- Carries two insulating blocks of a fuse base on a flat, earthed mounting plate.
- Datum: centre of the part, on the plate; x along, y across, z up.
- Plate bolts: two M10 at (-12.5, -15) and (12.5, 15), with 3 mm of adjustment either way along x.
- Blocks: each stands on four 8 mm steel pillars with M5 threads, at x = ±45 and ±63, y = ±16.5, on a flat seat at z = 7.5. The screws come from below; their heads are 11 mm across and 4 mm high and must clear the plate.
- A 3 mm hexagon key must pass upward at x = ±50 and ±67, y = 0.
- Barriers are fastened through four 3.6 mm holes, at x = ±29, y = ±17.
- Pulling out the fuse lifts with 200 N at each of x = ±56.
- Indoors, dry.
- 20,000 a year.

The seat is 7.5 mm up and the screw heads need 4 mm beneath it, so I fold a 2.5 mm sheet into a shallow channel, open downward. That leaves 5 mm under the web.

The flanges also carry the pull. Between the plate bolts the moment is 200 N x 43.5 mm = 8.7 N m. The section, less the two slots that overlap at the middle, has about 67 mm³, so the stress is near 130 MPa, just inside the 140 MPa that DC01 sheet is sure to bear. A flat strip would see about 245 MPa.

A progressive die pierces, bends and parts it; zinc plating follows. The inside bend radius is 1.25 mm, half the thickness, and all the holes stay in the flat web. Slots of 27 x 10.5 mm give the M10 bolts their adjustment. One 26 x 20 mm opening at each end lets the key reach both its places. Four 3.6 mm holes for the barriers are pierced as well.

CAD program (FreeCAD, mm):

```python
"""Channel."""

import FreeCAD as App
import Part
from FreeCAD import Vector

CHANNEL_L, CHANNEL_W, CHANNEL_H, CHANNEL_T = 147, 55, 7.5, 2.5
CHANNEL_R = CHANNEL_T / 2  # inside bend radius
SLOT_L, SLOT_W = 27, 10.5
SLOTS = [(-8, -15), (8, 15)]  # NH3 fixing: M10 at 25 along and 30 across
BARRIER_HOLE_D = 3.6
BARRIER_HOLES = [(x, y) for x in (-29, 29) for y in (-17, 17)]
OPENING_L, OPENING_W, OPENING_R = 26, 20, 4  # a key reaches the live screws through it
BLOCK_X = 57
SCREW_HOLE_D = 5.5
EARTHED_SCREWS = [(x, y) for x in (-12, 6) for y in (-16.5, 16.5)]  # set back from the channel's end
CHANNEL_SCREWS = [(side * (BLOCK_X + x), y) for side in (-1, 1) for x, y in EARTHED_SCREWS]


def rounded_bar(inset):
    width, height = CHANNEL_W - 2 * inset, CHANNEL_H - inset
    bar = Part.makeBox(CHANNEL_L, width, height, Vector(-CHANNEL_L / 2, -width / 2, 0))
    # the two long edges at the top
    edges = [e for e in bar.Edges if abs(e.CenterOfMass.x) < 0.01 and e.CenterOfMass.z > height - 0.01]
    return bar.makeFillet(CHANNEL_R + CHANNEL_T - inset, edges)


def slot(x, y):
    r = SLOT_W / 2
    dx = SLOT_L / 2 - r
    wire = Part.Wire([
        Part.LineSegment(Vector(x - dx, y - r, 0), Vector(x + dx, y - r, 0)).toShape(),
        Part.Arc(Vector(x + dx, y - r, 0), Vector(x + dx + r, y, 0), Vector(x + dx, y + r, 0)).toShape(),
        Part.LineSegment(Vector(x + dx, y + r, 0), Vector(x - dx, y + r, 0)).toShape(),
        Part.Arc(Vector(x - dx, y + r, 0), Vector(x - dx - r, y, 0), Vector(x - dx, y - r, 0)).toShape(),
    ])
    return Part.Face(wire).extrude(Vector(0, 0, CHANNEL_H))


def opening(x):
    box = Part.makeBox(OPENING_L, OPENING_W, CHANNEL_H, Vector(x - OPENING_L / 2, -OPENING_W / 2, 0))
    edges = [e for e in box.Edges if abs(e.CenterOfMass.z - CHANNEL_H / 2) < 0.01]
    return box.makeFillet(OPENING_R, edges)


channel = rounded_bar(0).cut(rounded_bar(CHANNEL_T))

cutters = [slot(x, y) for x, y in SLOTS]
cutters += [Part.makeCylinder(BARRIER_HOLE_D / 2, CHANNEL_H, Vector(x, y, 0)) for x, y in BARRIER_HOLES]
cutters += [Part.makeCylinder(SCREW_HOLE_D / 2, CHANNEL_H, Vector(x, y, 0)) for x, y in CHANNEL_SCREWS]
cutters += [opening(x) for x in (-BLOCK_X, BLOCK_X)]

result = channel.cut(cutters)
Part.show(result)
```
